This is the top half of a small quadcopter's fuselage, and everything else hangs from it. Datum: centre line, y rearward, z up from the ground. It meets the lower half at z 54. Four arms turn on it about vertical axes at x ±53.5, y ±69; their roots fill z 50 to 59.5, have a bore that narrows from 6.25 mm at the top to 6.05 at the bottom, and swing 132° from 34° ahead of (front) or behind (rear) the cross axis to beside the body. The open arm's square end lies 4.95 mm inboard of its axis and must stop there. A landing can turn one arm about its axis with 0.82 N m. At each arm two 1.7 mm screws hold the lower half, one on the axis and one 19 mm inboard and 5.5 mm aside; the motor's three 0.9 mm leads run in there too, and the two halves squeeze them to 0.7 mm, 24 mm inboard at z 56. The main board hangs at x ±17.5, y −48 and 34, on rubber whose top is at z 62; a lamp board at x ±9, y −72.5, top at z 58.3. An 11.7 mm button stands at y −35.6. A sensor turret clips on top with two 6 mm wide hooks at y −2, gripping at z 66.5, a 4 mm peg at y −12.5 and a 12.5 × 3.6 mm plug at y 11.5. Two lenses are glued into the nose, at x ±17 to ±29, y −84 to −61. A 6 × 6 × 4 mm foam must be held on the main board's barometer at x −11, y 6. We need 100,000 a year.

So many interfaces in one thin part, at this volume, mean a moulding. I use ABS with 1.1 mm walls and 1° of draft on them, parted at z 54 so that bosses, posts and arm openings, with 0.6° of draft, all lie along the mould's pull.

Each arm gets a lug of 10.3 mm radius. Inside it a 6 mm post, tapered like the arm's bore, reaches down to z 49.3, leaving 0.25 mm of play in the arm's bore, and takes a 1.7 mm screw from below in a 1.4 mm pilot. The post is cored from above down to z 56.4, which thins its upper part to about 1.15 mm. Round the pilot and at the root 2.2 to 2.3 mm remain, twice the wall, and can sink a little; the mould's cooling time must be set by them. Three ribs tie its root to the lug's wall.

The lug's window ends 5 mm inboard of the axis, where the open arm stops. The landing's 0.82 N m at about 9 mm makes some 90 N there, so a block thickens the wall to about 2 mm.

The board's bosses end at z 62 and have cross ribs, which spread the load on the rubber. The turret's openings widen upward by 1° of draft.

The model, in CadQuery:

```python
"""Upper shell."""

import math
import cadquery as cq

WALL = 1.1
THIN = 1.0  # wall of the eye sockets, and height of the sprue pad
RIB, DEEP_RIB = 0.9, 1.25
DRAFT = 1.0
RIB_DRAFT = 0.6
PLAY = 0.25
SHELL_SCREW_L = 6
SHELL_PILOT = 1.4
SHELL_BOSS = 3.7
SMALL_SCREW_L = 5
SMALL_PILOT = 1.15
SMALL_BOSS = 3.1
BOARD_SCREW_L = 8
SEAM = 54
NOSE_RIM = [(0, -86), (13, -85.4), (21.5, -82.8), (28.5, -77.2), (32.4, -68), (33.8, -55), (34, -42), (33.7, -25)]
NOSE_RINGS = [(0, 52, 52), (0.2, 56, 58), (0.6, 59.8, 63.5), (1.8, 62.9, 67.3), (4.2, 65.2, 70), (7.5, 66.8, 71.8), (12, 68.2, 73.3)]  # inset, height at the tip, height at the shoulder
SHOULDER = [(38, -35.6), (22, -27.2)]  # the slanted rear face of the shoulder, in plan
BAND = [(0, -86.5), (13, -85.9), (21.8, -83.3), (28.9, -77.6), (32.8, -68), (32, -55)]
BAND_TOP = 56.8
DECK = [(-92, 63.8), (-80, 66.4), (-60, 69.1), (-36, 70.9), (-10, 71.3), (20, 70.6), (45, 69.1), (80, 66.6)]  # y and z of the crown line
DECK_RADIUS, DECK_EDGE = 170, 1.2
BROW = [(-92, 62.9), (-80, 66.0), (-60, 69.9), (-44, 71.7), (-22, 72.3)]
BROW_RADII = (210, 210, 190, 150, 120)
BROW_PLAN = [(6.8, -90), (8.4, -62), (10.2, -40.6), (42, -19), (42, -90)]
BROW_SLOPE = 40
WAIST, WAIST_LEAN, TAIL, TAIL_RADIUS = 26.4, 6, 75.5, 13
LEDGE, LEDGE_FROM, LEDGE_TO = 29.3, -36, 41
BLOCK_TOP, BLOCK_PLAN = 66, [(23, 28), (30.9, 28), (30.9, 49.5), (26.2, 55.5), (23, 55.5)]  # at the root of each rear lug
CAP_D, CAP_X, CAP_Y, CAP_TOP = 10.6, 17.2, (45.2, 63.8), 69.4
STRIP_HALF, STRIP_LINE = 10.4, [(30, 71.4), (40, 69.0), (50, 66.9), (62, 65.9), (80, 64.9)]  # the sunk strip between the caps
SCOOP_HALF, SCOOP_LINE = 7.8, [(49, 67.4), (64, 63.9)]
GRILLE_SLOTS, GRILLE_PITCH, GRILLE_WIDE, GRILLE_Y = 7, 2.1, 1.05, (49.8, 57.2)
EYE = [(17.2, -82.8), (20.2, -84), (25.5, -81), (29.2, -73.5), (29.4, -66.5), (28.4, -62.3), (26.2, -60.9), (23.4, -64.8), (21, -71), (18.6, -77.6)]
EYE_SEAT, EYE_SEAT_UP = (19.7, -82.3, 61.9), (0.11, -0.23, 1)  # the land that the lens lies on
EYE_LAND = 1.6
SPRUE_PAD = (0, 5, 71.8)
BUTTON_D = 11.7
BUTTON_Y = -35.6
BUTTON_SEAT = 68.6
PIVOT_X, PIVOT_Y = 53.5, 69
ARM_ANGLE = 34
LUG_RADIUS = 10.3
LUG_FLARE = 2
LUG_LENGTH = 44
LUG_TOP = 64
LUG_RECESS_D, LUG_RECESS_DEEP = 5.5, 2.3
ARM_TOP = 59.5
FORK_TOP = ARM_TOP + 0.1
OPEN_STOP, FOLDED_STOP = -5, -22.4  # ends of the lug's two windows, along the arm from the pivot
STOP_BLOCK = (-7, -9.9, -8.4)  # behind the open stop: its far end and its two sides
POST_D = 6
POST_END = 49.3
LUG_SCREW = (-19, -5.5)
LEAD_GRIP = 0.7
LEAD_CLAMP = (-24, 0.8, 56)
NECK_Y = -2
HOOK_WIDE = 6
HOOK_OPENING = 8.2
HOOK_SEAT = 66.5
PEG_D, PEG_Y, PEG_END = 4, -12.5, 68.5  # peg and plug keys take a side knock off the hooks and the pins
HEADER_Y = 11.5
KEY = (5.05, 6.25, 1.8, 69.7)
BOARD, SMALL_BOARD = 1.0, 0.8
MAIN_Z = 60
MAIN_SCREWS = [(side * 17.5, y) for side in (1, -1) for y in (-48, 34)]
GROMMET_D = 6.5
GROMMET_SQUEEZED = 1
SPACER_L = BOARD + 2 * GROMMET_SQUEEZED
BAROMETER, FOAM_SIZE, FOAM_THICK, FOAM_POCKET_RIM = (-11, 6), (6, 6, 1.5), 4, 62.6  # dry open-cell foam, which a pocket of the shell holds on the main board's barometer
LIGHT_Z = 57.5
LIGHT_SCREWS = [(9, -72.5), (-9, -72.5)]


def slope(degrees):
    return math.tan(math.radians(degrees))


def both_sides(half):
    """Corners of a symmetric outline, from those on its +x side."""
    return [*half, *((-c[0], *c[1:]) for c in reversed(half) if c[0])]


def rectangle(x0, x1, y0, y1, radius=0):
    return [(x0, y0, radius), (x1, y0, radius), (x1, y1, radius), (x0, y1, radius)]


def cross(long, wide):
    a, b = long / 2, wide / 2
    return [(x * c - y * s, x * s + y * c) for c, s in ((1, 0), (0, 1), (-1, 0), (0, -1)) for x, y in ((a, -b), (a, b), (b, b))]


def outline(corners, z=0.0, inset=0.0):
    """A closed wire at height z through corners (x, y, radius), moved inward by inset."""
    if sum(a[0] * b[1] - a[1] * b[0] for a, b in zip(corners, corners[1:] + corners[:1])) < 0:
        corners = corners[::-1]
    points, bends = [cq.Vector(c[0], c[1], z) for c in corners], []
    for k, corner in enumerate(corners):
        come, go = (points[k] - points[k - 1]).normalized(), (points[(k + 1) % len(points)] - points[k]).normalized()
        turn = math.atan2(come.cross(go).z, come.dot(go))
        tip = points[k] + cq.Vector(0, 0, 1).cross(come + go) * (inset / (1 + come.dot(go)))
        radius = max(corner[2] - math.copysign(1, turn) * inset, 0.15) if corner[2:] and corner[2] else 0
        run = radius * math.tan(abs(turn) / 2)
        bends.append((tip - come * run, tip + (go - come).normalized() * (radius / math.cos(turn / 2) - radius), tip + go * run))
    edges = []
    for bend, following in zip(bends, bends[1:] + bends[:1]):
        if (bend[0] - bend[2]).Length > 1e-6:
            edges.append(cq.Edge.makeThreePointArc(*bend))
        edges.append(cq.Edge.makeLine(bend[2], following[0]))
    return cq.Wire.assembleEdges(edges)


def drafted(corners, z0, z1, draft=DRAFT, inset=0.0):
    """A prism that has this outline at z0 and narrows by its draft toward z1."""
    return cq.Solid.makeLoft([outline(corners, z0, inset), outline(corners, z1, inset + abs(z1 - z0) * slope(draft))], True)


def post(d, z0, z1, draft=RIB_DRAFT):
    """A round boss or core pin of diameter d at z0 that narrows by its draft toward z1."""
    (low, r_low), (high, r_high) = sorted([(z0, d / 2), (z1, d / 2 - abs(z1 - z0) * slope(draft))])
    return cq.Solid.makeCone(r_low, r_high, high - low, cq.Vector(0, 0, low))


def curved(points, z):
    """A wire at height z: a curve through the points, closed by a straight line."""
    curve = cq.Edge.makeSpline([cq.Vector(x, y, z(y) if callable(z) else z) for x, y in points], parameters=list(range(len(points))))
    return cq.Wire.assembleEdges([curve, cq.Edge.makeLine(curve.endPoint(), curve.startPoint())])


def nose_ring(rim, inset, z):
    """The nose's outline, drawn in by inset."""
    (_, tip), (_, end), wide = rim[0], rim[-1], max(x for x, _ in rim)
    half = [(x * (1 - inset / wide), end + (y - end) * (1 - inset / (end - tip))) for x, y in rim]
    return curved([*((-x, y) for x, y in half[:0:-1]), *half], z)


def crowned(line, radii, drop=0.0):
    """All that lies under a surface which follows the line (y, z) and is arched across to these radii."""
    half, sections = 46, []
    for (y, z), radius in zip(line, radii):
        top, edge = z - drop, z - drop - radius + math.sqrt(radius**2 - half**2)
        section = cq.Workplane("XZ", origin=(0, y, 0)).moveTo(half, edge).threePointArc((0, top), (-half, edge))
        sections.append(section.lineTo(-half, 40).lineTo(half, 40).close().val())
    return cq.Solid.makeLoft(sections)


def under_deck(drop=0.0):
    return crowned(DECK, [DECK_RADIUS] * len(DECK), drop)


def above(line, drop=0.0):
    """All that lies over a line (y, z), from side to side."""
    points = [(y, z - drop) for y, z in line]
    profile = cq.Workplane("YZ", origin=(-20, 0, 0))
    floor = profile.spline(points) if len(points) > 2 else profile.polyline(points)
    return floor.lineTo(points[-1][0], 80).lineTo(points[0][0], 80).close().extrude(40).val()


def tongue(radius, z):
    """Plan of a lug, about its pivot: a round tip and two sides that flare toward the fuselage."""
    a = math.radians(LUG_FLARE)
    x, y = radius * math.sin(a), radius * math.cos(a)
    root = y + (LUG_LENGTH + x) * math.tan(a)
    tip = cq.Workplane("XY", origin=(0, 0, z)).moveTo(x, -y).threePointArc((radius, 0), (x, y))
    return tip.lineTo(-LUG_LENGTH, root).lineTo(-LUG_LENGTH, -root).close().val()


CORNERS = {"front left": (1, -1), "front right": (-1, -1), "rear left": (1, 1), "rear right": (-1, 1)}


def hand(corner):
    """1 where the arm folds counter-clockwise and its rotor turns clockwise; -1 on the other diagonal."""
    return -corner[0] * corner[1]


def pivot(corner):
    """Frame of an arm: its origin under the pivot, x along the arm."""
    a = math.radians(ARM_ANGLE)
    turn = math.degrees(math.atan2(corner[1] * math.sin(a), corner[0] * math.cos(a)))
    return cq.Location((corner[0] * PIVOT_X, corner[1] * PIVOT_Y, 0), (0, 0, 1), turn)


def together(*solids):
    """Several solids on one stack."""
    return cq.Workplane("XY").newObject(solids)


def at_points(points, *solids):
    """These solids at each point (x, y)."""
    return together(*(solid.moved(cq.Location((x, y, 0))) for solid in solids for x, y in points))


def at_lugs(solid):
    """A feature of the front left lug at all four lugs; its +y is the side that the arm folds to."""
    return together(*((solid if hand(c) > 0 else solid.mirror("XZ")).moved(pivot(c)) for c in CORNERS.values()))


def left_and_right(solid):
    return together(solid, solid.mirror("YZ"))


def nose(wall=0.0):
    """The nose and its shoulders, less this wall, before the top is cut."""
    tip, shoulder = NOSE_RIM[0][1], SHOULDER[0][1]
    rise = lambda low, high: lambda y: low - 0.75 * wall + (high - low) * (y - tip) / (shoulder - tip)
    return cq.Solid.makeLoft([nose_ring(NOSE_RIM, inset + wall, rise(low, high)) for inset, low, high in NOSE_RINGS])


def shoulder_plan():
    return both_sides([(SHOULDER[0][0], -95), *SHOULDER])


def waist_plan():
    return both_sides([(WAIST, LEDGE_FROM), (WAIST, TAIL, TAIL_RADIUS)])


def lug(z, wall=0.0):
    """A lug from the seam to the height z, less this wall."""
    return cq.Solid.makeLoft([tongue(LUG_RADIUS - wall, SEAM), tongue(LUG_RADIUS - wall - abs(z - SEAM) * slope(DRAFT), z)], True)


def lug_window(z):
    """What the arm's root takes out of a lug, from the seam to the height z."""
    return drafted([(OPEN_STOP, -14), (14, -14), (14, 14), (FOLDED_STOP, 14), (FOLDED_STOP, 7), (OPEN_STOP, 7)], SEAM, z, RIB_DRAFT)


def tail_hollows(wall=0.0):
    """The sunk strip of the tail and the scoop of its grille, grown by this wall."""
    strip = drafted(rectangle(-STRIP_HALF, STRIP_HALF, 31, 79), 60, 75, -8, 0.7 - wall).intersect(above(STRIP_LINE, wall))
    scoop = drafted(rectangle(-SCOOP_HALF, SCOOP_HALF, 44, SCOOP_LINE[1][0] - 1.3, 3), 60, 72, -8, 0.7 - wall).intersect(
        above([SCOOP_LINE[0], (SCOOP_LINE[1][0] + 3, SCOOP_LINE[1][1] - 0.7)], wall)
    )
    return together(strip, scoop)


def cap_places():
    return [(side * CAP_X, y) for side in (1, -1) for y in CAP_Y]


def eye_seat(drop=0.0):
    """All that lies under the land of the left eye, or so far under it."""
    up = cq.Vector(EYE_SEAT_UP)
    land = cq.Plane(EYE_SEAT, cq.Vector(0, 1, 0).cross(up), up)
    return cq.Workplane(land).workplane(offset=-drop).rect(120, 120).extrude(drop - 40).val()


def eye_opening(gap=0.0, drop=0.0):
    """The opening of the left eye down to its land, less this gap all round."""
    rings = []
    for z in (58, 74):
        points = [cq.Vector(x, y, z) for x, y in EYE]
        outward = [(b - a).normalized().cross(cq.Vector(0, 0, 1)) for a, b in zip(points[-1:] + points, points[1:] + points[:1])]
        inset = gap + (EYE_SEAT[2] - z) * slope(RIB_DRAFT)
        rings.append(cq.Wire.assembleEdges([cq.Edge.makeSpline([p - n * inset for p, n in zip(points, outward)], periodic=True)]))
    return cq.Solid.makeLoft(rings, True).cut(eye_seat(drop))


def upper_skin():
    brow = drafted(BROW_PLAN, 68, 74, BROW_SLOPE).fuse(drafted(BROW_PLAN, 68, 60, -BROW_SLOPE))
    top = cq.Workplane(obj=crowned(BROW, BROW_RADII)).intersect(left_and_right(brow)).union(under_deck())
    round_lug = cq.Workplane(obj=lug(LUG_TOP)).edges(">Z").fillet(0.8)
    block = (
        cq.Workplane(obj=at_lugs(lug(BLOCK_TOP)).vals()[2])
        .intersect(cq.Workplane(obj=drafted(BLOCK_PLAN, 62.5, BLOCK_TOP + 1, 3)))
        .edges(">Z")
        .filter(lambda edge: edge.Center().x > 28)
        .chamfer(0.8)
    )
    cap = (
        cq.Workplane(obj=post(CAP_D + 0.3, 63, CAP_TOP, 2))
        .edges(">Z")
        .fillet(0.6)
        .cut(post(CAP_D - 2.6, CAP_TOP, CAP_TOP - 0.2, 30))
    )
    return (
        cq.Workplane(obj=nose())
        .intersect(drafted(shoulder_plan(), SEAM, 76))
        .union(drafted(waist_plan(), SEAM, 76, WAIST_LEAN))
        .intersect(top)
        .edges()
        .filter(lambda edge: edge.BoundingBox().zmin > SEAM + 5 and edge.Center().y > 0)
        .fillet(DECK_EDGE)
        .union(cq.Solid.makeLoft([nose_ring(BAND, 0, SEAM), nose_ring(BAND, 0.2, BAND_TOP)], True))
        .union(drafted(rectangle(-LEDGE, LEDGE, LEDGE_FROM, LEDGE_TO), SEAM, BAND_TOP, 3))
        .union(at_lugs(round_lug.val()))
        .union(left_and_right(block.val()))
        .union(at_points(cap_places(), cap.val()))
        .cut(tail_hollows())
    )


def upper_room(wall):
    """The inside of the upper shell."""
    block = at_lugs(lug(BLOCK_TOP - wall, wall)).vals()[2].intersect(
        drafted([(x - 4 * (x < WAIST - 2), y) for x, y in BLOCK_PLAN], 62.5, BLOCK_TOP, 3, wall)
    )
    return (
        cq.Workplane(obj=nose(wall))
        .intersect(drafted(shoulder_plan(), SEAM, 76, inset=wall))
        .union(drafted(waist_plan(), SEAM, 76, WAIST_LEAN, wall))
        .intersect(under_deck(wall))
        .union(drafted(rectangle(-LEDGE, LEDGE, LEDGE_FROM, LEDGE_TO), SEAM, BAND_TOP - wall, 3, wall))
        .union(at_lugs(lug(LUG_TOP - wall, wall)))
        .union(left_and_right(block))
        .union(at_points(cap_places(), post(CAP_D + 0.2 - 2 * wall, 64, CAP_TOP - 0.2 - wall, 2)))
        .cut(tail_hollows(wall))
    )


def lug_recess():
    recess = post(LUG_RECESS_D, LUG_TOP, LUG_TOP - LUG_RECESS_DEEP, DRAFT)
    return recess.fuse(post(POST_D - 2 * WALL, LUG_TOP, POST_END + SHELL_SCREW_L + WALL, DRAFT)).clean()


def stop_block(z):
    """Thickens the lug's wall where the open arm bears on it."""
    far, outside, inside = STOP_BLOCK
    return drafted(rectangle(far, OPEN_STOP - 0.03, outside, inside), z, SEAM, RIB_DRAFT)


def lead_clamp(z):
    along, across, high = LEAD_CLAMP
    return drafted(rectangle(along - 0.6, along + 0.6, across - 3, across + 3), z, high + math.copysign(LEAD_GRIP / 2, z - high), RIB_DRAFT)


def turret_openings():
    """In the deck, for the turret's hooks, its plug and its peg; they widen upward."""
    hooks, plug = HOOK_WIDE / 2 + PLAY, KEY[2] + PLAY / 2
    return together(
        drafted(rectangle(-HOOK_OPENING, HOOK_OPENING, NECK_Y - hooks, NECK_Y + hooks, 0.2), HOOK_SEAT, 74, -DRAFT),
        drafted(rectangle(-KEY[1] - PLAY / 2, KEY[1] + PLAY / 2, HEADER_Y - plug, HEADER_Y + plug, 0.2), KEY[3], 74, -DRAFT),
        post(PEG_D + 0.1, PEG_END, 74, -DRAFT).moved(cq.Location((0, PEG_Y, 0))),
    )


under_top, seat, half = LUG_TOP - WALL / 2, MAIN_Z + BOARD + GROMMET_SQUEEZED, FOAM_SIZE[0] / 2 + 0.1
pocket = rectangle(-half, half, -half, half, 1)
rib = drafted(rectangle(3, LUG_RADIUS - 0.7, -RIB / 2, RIB / 2), under_top, FORK_TOP, RIB_DRAFT)
fork = (  # inside each lug
    cq.Workplane(obj=post(LUG_RECESS_D + 2 * WALL + 0.4, under_top, FORK_TOP))
    .union(post(POST_D, FORK_TOP, POST_END))
    .union(together(*(rib.moved(cq.Location((0, 0, 0), (0, 0, 1), angle)) for angle in (-90, 0, 90))))
    .union(together(stop_block(under_top), lead_clamp(under_top)))
    .union(at_points([LUG_SCREW], post(SHELL_BOSS + 0.2, under_top, SEAM)))
    .cut(at_points([LUG_SCREW], post(SHELL_PILOT, SEAM, LUG_TOP - 1.5 * WALL)))
    .cut(post(SHELL_PILOT, POST_END, POST_END + SHELL_SCREW_L))
    .cut(post(SHELL_PILOT + 0.6, POST_END, POST_END + 0.3, 45))
)
hangers = (  # under the deck
    cq.Workplane("XY")
    .union(at_points(MAIN_SCREWS, post(SHELL_BOSS + 0.5, 72, seat), drafted(cross(GROMMET_D, DEEP_RIB), 72, seat, RIB_DRAFT)))
    .cut(at_points(MAIN_SCREWS, post(SHELL_PILOT, seat, seat - SPACER_L + BOARD_SCREW_L + 0.6)))
    .union(at_points([BAROMETER], drafted(pocket, 72, FOAM_POCKET_RIM, RIB_DRAFT, -DEEP_RIB)))
    .cut(at_points([BAROMETER], drafted(pocket, FOAM_POCKET_RIM, 72, RIB_DRAFT)))
    .union(at_points([BAROMETER], drafted(cross(FOAM_SIZE[0] + 1, DEEP_RIB), 72, MAIN_Z + BOARD + FOAM_THICK, RIB_DRAFT)))
    .union(at_points(LIGHT_SCREWS, post(SMALL_BOSS + 0.3, 72, LIGHT_Z + SMALL_BOARD)))
    .cut(at_points(LIGHT_SCREWS, post(SMALL_PILOT, LIGHT_Z, LIGHT_Z + SMALL_SCREW_L + 2)))
    .union(at_points([(0, BUTTON_Y)], post(BUTTON_D + 3, 72, BUTTON_SEAT)))
    .union(drafted(rectangle(-HOOK_OPENING, HOOK_OPENING, NECK_Y - HOOK_WIDE / 2, NECK_Y + HOOK_WIDE / 2, 0.2), 72, HOOK_SEAT, inset=-1.5))
    .intersect(under_deck(WALL / 2))
)
eye_socket = (
    cq.Workplane(obj=eye_opening(-THIN, THIN))
    .intersect(nose(WALL / 2))
    .intersect(under_deck(WALL / 2))
    .cut(eye_opening(EYE_LAND, 2 * THIN))
)
button_hole = cq.Workplane("XY", origin=(0, BUTTON_Y, MAIN_Z + 2)).circle(BUTTON_D / 2 + PLAY).extrude(12)
grille = (
    cq.Workplane("XY", origin=(0, sum(GRILLE_Y) / 2, MAIN_Z + 2))
    .rarray(GRILLE_PITCH, 1, GRILLE_SLOTS, 1)
    .rect(GRILLE_WIDE, GRILLE_Y[1] - GRILLE_Y[0])
    .extrude(12)
)
shell = (
    upper_skin()
    .cut(upper_room(WALL))
    .cut(at_lugs(lug_window(FORK_TOP)))
    .union(at_lugs(fork.val()).add(hangers).add(left_and_right(eye_socket.val())))
    .union(at_points([SPRUE_PAD[:2]], post(4.5, SPRUE_PAD[2] - THIN, SPRUE_PAD[2], 15)))  # under the turret
    .cut(at_lugs(lug_recess()).add(left_and_right(eye_opening())))
    .cut(button_hole)
    .cut(grille)
    .cut(turret_openings())
)

result = shell
```
